This bracket links the hip and ankle of a small walking robot, two a year. Take the hip axis at the bracket's top face as datum, y rearward. A 20 mm hip horn sits on top, with an 8.5 x 1 mm collar pointing down and four holes for 2 mm tapping screws on a 14 mm circle. The ankle axis runs along y, 21.5 mm below. An identical horn faces rearward at y = 23, and a 19 mm idler with an 8.9 x 1 mm pilot and the same screw circle faces forward at y = -24.5; the finished foot comes up from below. Between them a servo case, 20 mm high and reaching 10.5 mm inboard and 29.5 mm outboard of the axis, rolls 27° outer end up and 50° down. The ankle stalls at 0.40 N m.

Since the foot arrives complete from below, both arms are open at the bottom. The rear slot is 8.7 mm wide and ends in a half round on the axis, where the horn's collar stops. The front fork has a looser 9.4 mm arch, so the rear alone sets the axis.

It is bent from 1 mm 5052-H32 aluminium. Stall twists the 19.5 mm wide top; at the bend reliefs 14.5 mm is left, and 3 x 400 / 14.5 = 83 MPa stays below a shear yield of about 110 MPa. The rear arm takes the motor's torque and widens to 23 mm.

A lip 4.5 mm deep on each side stiffens the top in bending. At 27° the servo passes it by 0.7 mm, so it can hardly be deeper. The hip screws sit at 45°, clear of the lips. Each lip also has two 1.6 mm holes. The screw holes are drilled after bending, to keep both arms on one axis.

The model, in CadQuery:

```python
"""Yoke."""

import math
import cadquery as cq

T = 1.0  # bracket sheet
BEND_R = T
OUT_R = BEND_R + T
M2_CLEAR = 2.2
HORN_R = 7  # radius of the screw circle in horns and idlers; at stall each screw, with 4 turns in the horn, bears about 20 N
COLLAR_D = 8.5
ANKLE_Z = 18
YOKE_TOP = 39.5
YOKE_W, YOKE_FRONT, YOKE_REAR = 19.5, -25.5, 24
YOKE_DROP = YOKE_TOP - ANKLE_Z
FORK_END, FORK_CORNER, FORK_LEAD_IN, ARCH_D = 2.7, 1.2, 0.6, 9.4
REAR_ARM_W, FLARE_FROM, FLARE_TO = 23, 2.5, 8
LIP_H, LIP_SETBACK, RELIEF_W = 4.5, 4.5, 1
LIP_HOLE_D, LIP_HOLE_DROP, LIP_HOLES = 1.6, 2.9, (-2.5, 10)
COLLAR_SEAT, SLOT_LEAD_IN = COLLAR_D + 0.2, 1  # a hole in the top and a slot in the rear arm centre the horns
HIP_HORN_TURN = 45  # keeps the screw heads clear of the lips


def channel(plane, width, depth, t=T):
    """Section of a U bent to a radius of one thickness: the outside of its web lies on the X axis, its legs point to +Y."""
    w = width / 2
    return (
        cq.Workplane(plane)
        .moveTo(-w, depth)
        .lineTo(-w, 2 * t)
        .tangentArcPoint((2 * t, -2 * t))
        .lineTo(w - 2 * t, 0)
        .tangentArcPoint((2 * t, 2 * t))
        .lineTo(w, depth)
        .lineTo(w - t, depth)
        .lineTo(w - t, 2 * t)
        .tangentArcPoint((-t, -t))
        .lineTo(-w + 2 * t, t)
        .tangentArcPoint((-t, t))
        .lineTo(-w + t, depth)
        .close()
    )


def circle_of(radius, angles):
    return [(radius * math.cos(math.radians(a)), radius * math.sin(math.radians(a))) for a in angles]


HORN_HOLES = circle_of(HORN_R, range(0, 360, 90))  # in horns and idlers
FORK_HOLES = HORN_HOLES[:3]
YOKE_TOP_HOLES = circle_of(HORN_R, range(HIP_HORN_TURN, 360, 90))

half, middle = YOKE_W / 2, (YOKE_FRONT + YOKE_REAR) / 2
span = YOKE_REAR - YOKE_FRONT
ankle = (0, 0, -YOKE_DROP)

# front half: a fork that drops over the idler's pilot
arch_r = ARCH_D / 2
side = [
    (arch_r, 0),
    (arch_r, -FORK_END + FORK_LEAD_IN),
    (arch_r + FORK_LEAD_IN, -FORK_END),
    (half - FORK_CORNER, -FORK_END),
    (half, -FORK_END + FORK_CORNER),
    (half, YOKE_DROP),
]
front = (
    cq.Workplane("XZ", origin=ankle)
    .polyline(side + [(-x, z) for x, z in side[::-1]])
    .threePointArc((0, arch_r), (arch_r, 0))
    .close()
    .pushPoints(FORK_HOLES)
    .circle(M2_CLEAR / 2)
    .extrude(-YOKE_FRONT)
)

# rear half: a flared arm that drops over the ankle horn's collar, its slot and holes
arm_r, seat_r = REAR_ARM_W / 2, COLLAR_SEAT / 2
slot_end = -math.sqrt(arm_r**2 - seat_r**2) + SLOT_LEAD_IN
lead = math.asin(seat_r / arm_r) + SLOT_LEAD_IN / arm_r  # the lead-in is measured along the arm's round end
tip_x, tip_z = arm_r * math.sin(lead), -arm_r * math.cos(lead)
mid = (lead + math.pi / 2) / 2
mid_x, mid_z = arm_r * math.sin(mid), -arm_r * math.cos(mid)
side = [(arm_r, YOKE_DROP - FLARE_TO), (half, YOKE_DROP - FLARE_FROM), (half, YOKE_DROP)]
rear = (
    cq.Workplane("XZ", origin=ankle)
    .moveTo(seat_r, 0)
    .lineTo(seat_r, slot_end)
    .lineTo(tip_x, tip_z)
    .threePointArc((mid_x, mid_z), (arm_r, 0))
    .polyline(side + [(-x, z) for x, z in side[::-1]] + [(-arm_r, 0)], includeCurrent=True)
    .threePointArc((-mid_x, mid_z), (-tip_x, tip_z))
    .lineTo(-seat_r, slot_end)
    .lineTo(-seat_r, 0)
    .threePointArc((0, seat_r), (seat_r, 0))
    .close()
    .pushPoints(FORK_HOLES)
    .circle(M2_CLEAR / 2)
    .extrude(-YOKE_REAR)
)
strap = channel(
    cq.Plane(origin=(0, middle, 0), xDir=(0, -1, 0), normal=(1, 0, 0)), span, YOKE_DROP + REAR_ARM_W
).extrude(REAR_ARM_W, both=True)
yoke = front.union(rear).intersect(strap)

# a stiffening lip on each side, between two round-ended reliefs
top = cq.Workplane("XY", origin=(0, middle, 0))
yoke = yoke.cut(
    top.rarray(YOKE_W, 1, 2, 1).rect(2 * OUT_R, span - 2 * (LIP_SETBACK - RELIEF_W)).extrude(-T)
)
yoke = yoke.cut(
    cq.Workplane("XY", origin=(0, middle, 0))
    .rarray(YOKE_W - 2 * OUT_R, span - 2 * LIP_SETBACK + RELIEF_W, 2, 2)
    .circle(RELIEF_W / 2)
    .extrude(-T)
)
lips = channel(
    cq.Plane(origin=(0, middle, 0), xDir=(1, 0, 0), normal=(0, 1, 0)), YOKE_W, LIP_H
).extrude(span / 2 - LIP_SETBACK, both=True)
yoke = yoke.union(lips)
yoke = yoke.cut(
    cq.Workplane("YZ")
    .pushPoints([(y, -LIP_HOLE_DROP) for y in LIP_HOLES])
    .circle(LIP_HOLE_D / 2)
    .extrude(half, both=True)
)

# holes for the hip horn
yoke = yoke.cut(
    cq.Workplane("XY")
    .circle(COLLAR_SEAT / 2)
    .pushPoints(YOKE_TOP_HOLES)
    .circle(M2_CLEAR / 2)
    .extrude(-T)
)

result = yoke
```
